Two chains lift the fork carriage of a pallet stacker. Their ends need a member inside the carriage to hang it from.

Measure forward from the front face of the carriage's heel plate and sideways from the centreline.

- The carriage offers the heel plate and two cheeks whose inner faces are 356 apart.
- The chains end in M16 bolts, 48 forward and 92 to each side. Each pulls up with 7.5 kN.
- A spring-loaded cable sleeve, 16 in diameter, slides up and down 48 forward and 128 to the left. It needs a guide.
- The carriage travels past the lift cylinder. Its axis is 103 forward, and a fixed bracket round it is 120 in diameter. From 128 forward that bracket is 296 wide.
- 100 a year.

The member can be welded on three sides, so it is a flat bar between the cheeks, with its long edge on the heel plate. It is 356 × 73 and 25 thick, laser-cut from S355.

The cylinder's bracket has to pass, so the middle is cut back to a strip 39 deep over a width of 132. That leaves 4 mm behind the bracket and 12.5 at its sides.

This strip is the weakest place. If the heel plate's weld is ignored and the cheeks alone hold the bar, each chain pulls 86 mm from a cheek and makes 645 N m. The strip has 39 × 25² / 6 = 4,062 mm³ and bears 159 MPa.

The chain bolts get 17.5 mm holes. The cable sleeve slides in a 16.5 mm hole, and the bar's thickness gives it 25 mm of guide. The laser leaves this hole out and it is drilled, because a laser's cut through 25 mm is tapered and ridged and could bind a sleeve that has only 0.5 mm of play.

CAD program (CadQuery, mm):

```python
"""Anchor bar. The origin is on the lift cylinder's axis, 103 forward of the heel plate's front face, at the bar's underside; x points forward, y to the left and z up."""

import cadquery as cq

INNER_X = -422
SHEAVE_Y = 92
CHAIN_R = 55
PIN_HALF = 118
PULLEY_Y = PIN_HALF + 10
BRACKET_T = 25
FORK_FACE = -550
HEEL_T = 25
HEEL_FRONT = FORK_FACE + HEEL_T
CHEEK_Y = 198
CHEEK_T = 20
SLEEVE_HOLE = 16.5
CLEAR = {3: 3.4, 4: 4.5, 5: 5.5, 6: 6.6, 8: 9, 10: 11, 12: 13.5, 16: 17.5}
SIDES = (-1, 1)


def span(x0, x1, y0, y1):
    return (
        cq.Workplane("XY")
        .moveTo((x0 + x1) / 2, (y0 + y1) / 2)
        .rect(abs(x1 - x0), abs(y1 - y0))
        .extrude(BRACKET_T)
    )


ANCHOR_HOLES = [(CHAIN_R, s * SHEAVE_Y) for s in SIDES]

bar = (
    span(HEEL_FRONT - INNER_X, -30, CHEEK_T - CHEEK_Y, CHEEK_Y - CHEEK_T)
    .cut(span(-64, 30, -66, 66).edges("|Z").fillet(20))  # passes the cylinder
    .pushPoints([(-x, y) for x, y in ANCHOR_HOLES])
    .circle(CLEAR[16] / 2)
    .cutThruAll()
    .pushPoints([(-CHAIN_R, PULLEY_Y)])
    .circle(SLEEVE_HOLE / 2)
    .cutThruAll()
)

result = bar
```
